A prosthetic foot has two steel leaf springs bolted together under the ankle, with a 3 mm gap between them. Fill that gap with something soft, so that grit cannot lodge there and the leaves do not rattle.

Take the ankle's axis as datum, forward positive. The flat faces overlap from −40 mm, their rear ends, to −19 mm, where the lower leaf starts to curve away. The lower leaf is 56 mm wide; the upper one widens from 40 mm at its rear end to 49 mm at −19 mm. Two metal spacers, 13 mm across and 3 mm high, stand at 11 mm left and right, at −29 mm. They take all the clamping force, so this part carries none. It sits 7 mm above the rim of a foam foot, inside the sock and shoe: damp, sweat, -10 to 40 °C. 1,500 a year.

With the spacers taking the bolts' force, this is only a filler, and a flat one. Natural rubber sheet of 3 mm, the height of the spacers, fills the gap without holding the leaves apart. It stays soft in the cold, and a steel-rule die cuts outline and holes in one stroke.

The pad runs over the full flat overlap, 21 mm from back to front. Further forward the lower leaf curves away and would leave the edge loose. It is 48 mm wide, close to the upper leaf's greatest width there and 4 mm inside the lower leaf's edges, with corners of 2 mm radius.

The two 13 mm holes fit round the spacers, which therefore also locate the pad, so it needs no glue. The narrowest strip, in front of each hole, is 3.5 mm. That is enough for a part that is only laid in place.

The part in build123d (millimetres):

```python
"""Ankle pad."""

from build123d import *

ON_BASE = (Align.CENTER, Align.CENTER, Align.MIN)
SPRING_WIDTH = 48
STACK_BACK = -40
PAD_T = 3
PAD_CORNER = 2
SPACER_D = 13
HEEL_FRONT = 12
HEEL_R = 31
STACK_FRONT = HEEL_FRONT - HEEL_R
ANKLE_PAD = [(s * SPRING_WIDTH / 2, y, PAD_CORNER) for s, y in ((-1, STACK_BACK), (1, STACK_BACK), (1, STACK_FRONT), (-1, STACK_FRONT))]
FOOT_BOLTS = ((-11, -29), (11, -29))


def outline(points, plane=Plane.XY):
    """A closed outline; a third figure rounds that corner."""
    with BuildSketch(plane) as sketch:
        with BuildLine():
            Polyline(*[p[:2] for p in points], close=True)
        make_face()
        for p in points:
            if len(p) > 2:
                fillet(sketch.vertices().sort_by_distance((p[0], p[1], 0))[0], p[2])
    face = sketch.sketch.face()
    return face if face.normal_at().dot(plane.z_dir) > 0 else -face


def disc(d, z0, z1, at=(0, 0), mode=Mode.ADD):
    with Locations((*at, z0)):
        Cylinder(d / 2, z1 - z0, align=ON_BASE, mode=mode)


with BuildPart() as pad:
    extrude(outline(ANKLE_PAD), PAD_T)
    for at in FOOT_BOLTS:
        disc(SPACER_D, 0, PAD_T, at, Mode.SUBTRACT)

result = pad.part
```
